A camera turret needs a rainproof top that carries a lidar and lets a mast slide through. The datum is the mast's axis on the turret's top face. That face is a hexagon, 250 mm across its left and right corners, with a 180 mm opening across flats. A foam gasket lies 2 to 8 mm outside the opening, and pilot holes for 4.2 mm screws lie 115 mm out towards each corner. The mast is 45 x 90 mm, long side fore and aft, and gets a rubber wiper with a 6 mm free lip; its 70 x 120 mm guide stands 12 mm proud. The lidar (0.83 kg, 103 mm diameter, 72 mm high) sits 108 mm ahead. Its foot has an M6 thread between two 4 mm peg holes, 88.9 mm apart crosswise; its window starts 15 mm up, and a 6 mm lead with an M12 plug leaves 40° behind left, through a split rubber grommet of 18 x 18 mm, 13 mm high. A collar descends to 171 mm. 20 a year.

So many seats in one lid call for printing: I make it of sintered PA12 with 4 mm walls, sealed and painted. A milled block would cost more, and 20 a year don't pay for a mould.

The lid is 44 mm high, 329 mm long and 254 mm wide, and it juts forward to carry the lidar. The lidar sits in a pocket 13 mm deep, so its window clears the rim by 2 mm and its top stays 68 mm below the collar. Two 3.7 mm pegs set its direction, and one screw holds it from below through a 5 mm floor. The pocket has a drain and a notch for the lead. The notch opens inside the gasket, so the grommet is glued into it to keep rain out of the turret.

The drain lies 53 mm ahead of the lidar's axis and runs up through the rim, so 3.25 mm of its 3.5 mm lies open beside the lidar's foot. At 50 mm the foot would cover all but a sliver 0.25 mm wide, and rain would stand round the grommet. A 9 mm boss round the drain rises to the lid's top: the drain reaches 54.75 mm from the lidar's axis, but the pocket's wall ends at 54.5 mm, and without the boss rain would run into the hollow lid and on into the turret.

The mast's opening is 57 x 102 mm, which leaves the wiper's 6 mm lip free to bend. Six 9 mm wells lead down to the screws into the turret, to be closed with plugs. Wells, lidar screw and drain all lie outside the gasket, so a leak there stays out of the turret.

The part in build123d (millimetres):

```python
"""Cap. Its screws, and the lidar's screw and drain, all lie outside the gasket.

The mast's axis stands at x = 0, y = 30, and the turret's top face lies at z = 1288; -y is ahead and +x is left.
"""

from build123d import *

CLEAR = {2.2: 2.6, 2.5: 2.9, 3: 3.4, 4: 4.5, 4.2: 4.8, 5: 5.5, 6: 6.6, 8: 9, 10: 11, 12: 13.5}
FLIP = Rot(180, 0, 0)
ROOF_DOWN = (Align.CENTER, Align.CENTER, Align.MAX)
MAST_Y = 30
MAST_W = 45
MAST_D = 90
MAST_R = 6
WIPER_LIP = 6
PRINT_PLAY = 0.3
TURRET_TOP = 1288
CAP_SCREW_R = 115
CAP_WELL = 9
TURRET_MOUTH = 90
TURRET_MOUTH_R = 20
CAP_TOP, CAP_WALL, CAP_OUTLINE = 1332, 4, ((34, -137), (128, 36), (44, 192))
LIDAR_Y = -78
LIDAR_D = 103
LIDAR_SUNK = 13
LIDAR_PEG_PITCH, LIDAR_FLOOR, LIDAR_DRAIN_Y = 88.9, 5, -53
LIDAR_LEAD_TURN = 40
LIDAR_GROMMET = 18


def grid(place, xs, ys=(0,), z=0):
    return [place * Pos(x, y, z) for x in xs for y in ys]


def ring(place, radius, count, start=0, z=0):
    return [place * Rot(0, 0, start + 360 * k / count) * Pos(radius, 0, z) for k in range(count)]


def both(size):
    return -size, size


def drill(spots, diameter, depth, above=0):
    """Holes from each spot down its -z."""
    with Locations(*(s * Pos(0, 0, above) for s in spots)):
        Cylinder(diameter / 2, depth + above, align=ROOF_DOWN, mode=Mode.SUBTRACT)


def post(spots, diameter, height):
    """Round bosses from each spot down its -z."""
    with Locations(*spots):
        Cylinder(diameter / 2, height, align=ROOF_DOWN)


def rounded(place, length, width, radius=0):
    """A rectangle at a place, to extrude."""
    with BuildSketch(Plane(place)) as outline:
        RectangleRounded(length, width, radius) if radius else Rectangle(length, width)
    return outline.sketch


def polygon(plane, points, radius=0):
    with BuildSketch(plane) as outline:
        with BuildLine():
            Polyline(*points, close=True)
        make_face()
        if radius:
            fillet(outline.vertices(), radius)
    return outline.sketch


MAST_AT = Pos(0, MAST_Y)
WIPER_AT = MAST_AT * Pos(0, 0, CAP_TOP)
CAP_SCREWS = ring(MAST_AT, CAP_SCREW_R, 6, 0, TURRET_TOP + CAP_WALL)
LIDAR_AT = Pos(0, LIDAR_Y, CAP_TOP - LIDAR_SUNK)
LIDAR_DRAIN = LIDAR_AT * Pos(0, LIDAR_DRAIN_Y)
LIDAR_LEAD = LIDAR_AT * Rot(0, 0, LIDAR_LEAD_TURN)  # the lead runs along its x
LIDAR_GROMMET_AT = LIDAR_LEAD * Pos((LIDAR_D + 1 + LIDAR_GROMMET) / 2, 0)
LIDAR_WASHER = LIDAR_AT * Pos(0, 0, -LIDAR_FLOOR) * FLIP


def turret_mouth(z, grow=0):
    """The opening in the turret's top, so much larger all round."""
    with BuildSketch(Plane.XY.offset(z)) as outline:
        RegularPolygon(TURRET_MOUTH + grow, 6, major_radius=False)
        fillet(outline.vertices(), TURRET_MOUTH_R + grow)
    return outline.sketch


height = CAP_TOP - TURRET_TOP
outline = polygon(Plane.XY.offset(TURRET_TOP), [*CAP_OUTLINE, *((-x, y) for x, y in CAP_OUTLINE[::-1])], 6)
with BuildPart() as room:
    extrude(MAST_AT * turret_mouth(TURRET_TOP), height - CAP_WALL)
    with BuildSketch(Plane.XY.offset(TURRET_TOP + CAP_WALL)):
        add(Pos(0, 0, -TURRET_TOP) * outline)
        offset(amount=-CAP_WALL)
    extrude(amount=height - 2 * CAP_WALL)
    drill([LIDAR_AT], LIDAR_D + 6, LIDAR_FLOOR, LIDAR_SUNK)
    drill([LIDAR_AT], 20, height)
    drill([LIDAR_DRAIN], 9, height, LIDAR_SUNK)  # up to the lid's top, as the drain cuts through the pocket's wall
    drill(CAP_SCREWS, 20, CAP_WALL, height)
    extrude(rounded(LIDAR_GROMMET_AT * Pos(-2, 0, -LIDAR_FLOOR), LIDAR_GROMMET + 4, LIDAR_GROMMET + 6), LIDAR_FLOOR + LIDAR_SUNK, mode=Mode.SUBTRACT)
with BuildPart() as cap:
    extrude(outline, height)
    fillet(cap.edges().group_by(Axis.Z)[-1], 2)
    add(room.part, mode=Mode.SUBTRACT)
    drill([LIDAR_AT], LIDAR_D + 1, 0, LIDAR_SUNK)
    post(grid(LIDAR_AT, both(LIDAR_PEG_PITCH / 2), z=4), 4 - PRINT_PLAY, 5)  # pegs clock the lidar
    drill([LIDAR_DRAIN], 3.5, height, LIDAR_SUNK)  # through the rim, so that it lies open beside the lidar's foot
    drill([LIDAR_AT], CLEAR[6], LIDAR_FLOOR)
    drill([LIDAR_WASHER], 13.5, 0, height)
    extrude(rounded(LIDAR_GROMMET_AT * Pos(-2, 0), LIDAR_GROMMET + 4, LIDAR_GROMMET), LIDAR_SUNK, mode=Mode.SUBTRACT)  # notch for the lead, whose plug drops through it
    extrude(rounded(LIDAR_GROMMET_AT * Pos(1.5, 0), LIDAR_GROMMET - 3, LIDAR_GROMMET), -LIDAR_FLOOR, mode=Mode.SUBTRACT)
    extrude(rounded(WIPER_AT, MAST_W + 2 * WIPER_LIP, MAST_D + 2 * WIPER_LIP, MAST_R + WIPER_LIP), -CAP_WALL, mode=Mode.SUBTRACT)
    drill(CAP_SCREWS, CLEAR[4.2], CAP_WALL)
    drill(CAP_SCREWS, CAP_WELL, 0, height)

result = cap.part
```
